Here we need the upper hinge plate of a glazing robot's swivelling head. Everything is measured from the vertical king pin. The plate is fixed to the flat front of a steel block, 45 mm wide, whose face lies 31 mm behind the pin. A lug above it turns on the 25 mm pin by 90 degrees each way and must lock every 45 degrees; its locking pin is 16 mm, at a radius of 44 mm, and stands 16 mm out of the lug, which runs 2 mm above the plate.

The king pin runs in a flanged bush, 28 mm outside, 16.5 long, with a 35 mm flange that carries the lug. The bush takes about 13 kN sideways with a 350 kg pane, and the locking pin up to 16 kN with 200 kg held sideways. The head's upright plate sweeps round 66 mm from the pin. Make 80 a year, for outdoor work.

Hinge and lock share one flat plate, laser-cut from 15 mm S355. The locking pin enters it by 14 mm, and 16 kN on 16 x 14 mm gives 71 MPa of bearing pressure. The bush sees 13 kN over 25 x 16.5 mm, about 32 MPa.

The outline is a disc of 58 mm radius, cut flat 31 mm behind the pin where it meets the block. That leaves 8 mm to the head's sweeping plate and about 6 mm of rim outside the locking holes. The flat is 98 mm long, so the block meets it over its whole 45 mm width.

Five locking holes, 16.2 mm wide, cover the half circle in steps of 45 degrees. The 0.2 mm lets the pin drop in by hand, if the holes are true to size and to the king pin. A laser cut through 15 mm and the pull of the weld don't ensure that, so the holes are cut at 14 mm and bored to 16.2 mm after welding, in the same setting as the bush's seat.

Welding tilts a plate slightly, so the bush's seat is bored afterwards. A 37 mm ring round it is faced 0.5 mm deep in the same setting, and the flange then lies square to the king pin.

The part in FreeCAD (millimetres):

```python
"""Swivel quadrant."""

import math
import FreeCAD as App
import Part
from FreeCAD import Vector

LEAD = 0.5  # lead-in chamfer
SWIVEL = 90
SLIDER_D = 40
BAR_X = -154
KING_X = -205
KING_BUSH_D = 28
KING_FLANGE = 35
HINGE_T = 15
QUADRANT_R = 58
SWIVEL_LATCH = 44
SWIVEL_STEP = 45
SPOT_FACE = 0.5
SPOT_OVER = 2
KING_OUT = BAR_X - SLIDER_D / 2 - KING_X
SWIVEL_LATCH_PIN = 16
LATCH_PLAY = 0.2
SWIVEL_LATCH_HOLE = SWIVEL_LATCH_PIN + LATCH_PLAY


def sin(degrees):
    return math.sin(math.radians(degrees))


def cos(degrees):
    return math.cos(math.radians(degrees))


def polar(r, *angles):
    return [Vector(r * cos(a), r * sin(a), 0) for a in angles]


def drill(shape, d, depth, *places):
    """Holes into the shape, each from its place up along z."""
    return shape.cut([Part.makeCylinder(d / 2, depth, p) for p in places])


def bush_seat(shape, d, flange):
    """Faces the plate for a bush's flange, and chamfers its bore."""
    floor = HINGE_T - SPOT_FACE
    shape = drill(shape, flange + SPOT_OVER, SPOT_FACE, Vector(0, 0, floor))
    rim = [
        e for e in shape.Edges
        if isinstance(e.Curve, Part.Circle)
        and abs(2 * e.Curve.Radius - d) < 0.01
        and abs(e.Curve.Center.z - floor) < 0.01
    ]
    return shape.makeChamfer(LEAD, rim)


quadrant = Part.makeCylinder(QUADRANT_R, HINGE_T)
quadrant = quadrant.cut(
    Part.makeBox(QUADRANT_R, 4 * QUADRANT_R, HINGE_T + 2, Vector(KING_OUT, -2 * QUADRANT_R, -1))
)
quadrant = drill(quadrant, KING_BUSH_D, HINGE_T, Vector(0, 0, 0))
quadrant = drill(
    quadrant, SWIVEL_LATCH_HOLE, HINGE_T,
    *polar(SWIVEL_LATCH, *range(180 - SWIVEL, 181 + SWIVEL, SWIVEL_STEP))
)
quadrant = bush_seat(quadrant, KING_BUSH_D, KING_FLANGE)

result = quadrant
Part.show(result)
```
